A spur gear in a pool cleaner's brush drive turns on a plain stub of the chassis. This part keeps it from sliding off and steadies the stub's free end.

Datum: the stub's axis and the gear's outer face, seen from outside the machine.

- Stub end: 9.8 mm across, 2.5 mm beyond the gear's face. It takes no screw.
- Gear: 51.6 mm over its teeth, free to turn, with about 0.3 mm of room at its outer face.
- One screw boss, 8 mm across, stands 37.4 mm to the left and 14.3 mm up. Its top is 0.3 mm beyond the gear's face, with a pilot for a 3.9 mm screw.
- A pinion turns 34.6 mm to the right and 9.9 mm down, held by a 15 mm washer.
- A moving track passes 11 mm beyond the gear's face.
- The teeth are straight, so there is no steady end thrust.
- Sandy water; 20,000 a year.

The boss's top already stands 0.3 mm proud of the gear, so a link with a flat underside gives the end play by itself, without a step or spacer.

The link reaches from the boss across the gear to the stub, whose end sits in a 10 mm hole. With about 0.1 mm of clearance all round, the hole steadies the stub when the teeth push it sideways.

There is hardly any end load, so stiffness matters more than strength. The floor is only 2.2 mm thick, and a rim round it brings the height to 5.7 mm. The screw's head lies inside this dish, below the rim, and about 5 mm stays free to the track.

The right end stops 21 mm short of the pinion's axis, well clear of its washer.

ABS is enough for a part that only guards and guides. The open dish moulds between two plain halves.

The model, in OpenSCAD:

```openscad
// Gear keeper left. Seen from outside the machine, x runs to the right, y up and z toward the viewer.
// The stub's axis stands at x = -34.6, y = 92.9, and the gear's outer face at z = 173.

$fn = 96;

WALL = 2.5;
PLAY = 0.3;  // running clearance between mouldings
CLEAR = 4.3;
GEAR_OUT = 173;
STUB_D = 10;
PINION_Z = 12;
LARGE_Z = 24;
MOTOR_H = 83;
LARGE_ANGLE = 16;
KEEPER_SCREW = [72, 107.2];
KEEPER_OUT = 179;

function polar(r, degrees, about = [0, 0]) = about + r * [cos(degrees), sin(degrees)];

PINION_AT = [0, MOTOR_H];
LARGE_AT = polar(PINION_Z + LARGE_Z, LARGE_ANGLE, PINION_AT);

function xy(corner) = [corner[0], corner[1]];
function unit(v) = v / norm(v);

// A closed line through clockwise, convex corners [x, y, radius], moved inward by inset.
function outline(corners, inset = 0, z = 0) =
    let (n = len(corners))
    [for (k = [0 : n - 1])
        let (
            p = xy(corners[k]),
            r = corners[k][2],
            a = unit(p - xy(corners[(k + n - 1) % n])),
            b = unit(xy(corners[(k + 1) % n]) - p),
            turn = atan2(cross(a, b), a * b),
            centre = p + unit(b - a) * r / cos(turn / 2),
            start = atan2(a[1], a[0]) + 90,
            steps = ceil(abs(turn) / 360 * $fn)
        )
        for (i = [0 : steps])
            let (q = polar(r - inset, start + turn * i / steps, centre))
            [q[0], q[1], z]
    ];

// The outline at z = 0, drawn up to the height and narrowing by the draft.
module prism(corners, height, draft = 0, inset = 0) {
    bottom = outline(corners, inset);
    top = outline(corners, inset + height * tan(draft), height);
    n = len(bottom);
    polyhedron(
        points = concat(bottom, top),
        faces = concat(
            [[for (i = [n - 1 : -1 : 0]) i]],
            [[for (i = [0 : n - 1]) n + i]],
            [for (i = [0 : n - 1]) let (j = (i + 1) % n) [n + j, n + i, i, j]]
        )
    );
}

// A round bore, d across, from z0 to z1.
module peg(d, z0, z1) {
    translate([0, 0, z0]) cylinder(d = d, h = z1 - z0);
}

hand = -1;

link = [for (c = [[21, 113.5, 13], [21, 80, 13], [52, 89, 20], [80, 101, 6], [80, 113.5, 6]])
    [hand * c[0], c[1], c[2]]];

difference() {
    translate([0, 0, GEAR_OUT + PLAY])
        prism(link, KEEPER_OUT - GEAR_OUT - PLAY, 2);

    // pocket in the outer face, narrowing toward its floor
    translate([0, 0, KEEPER_OUT + 0.1])
        mirror([0, 0, 1])
            prism(link, KEEPER_OUT + 0.1 - GEAR_OUT - WALL, 8, 1.8);

    translate([hand * LARGE_AT[0], LARGE_AT[1], 0])
        peg(STUB_D, 170, 180);
    translate([hand * KEEPER_SCREW[0], KEEPER_SCREW[1], 0])
        peg(CLEAR, 170, 180);
}
```
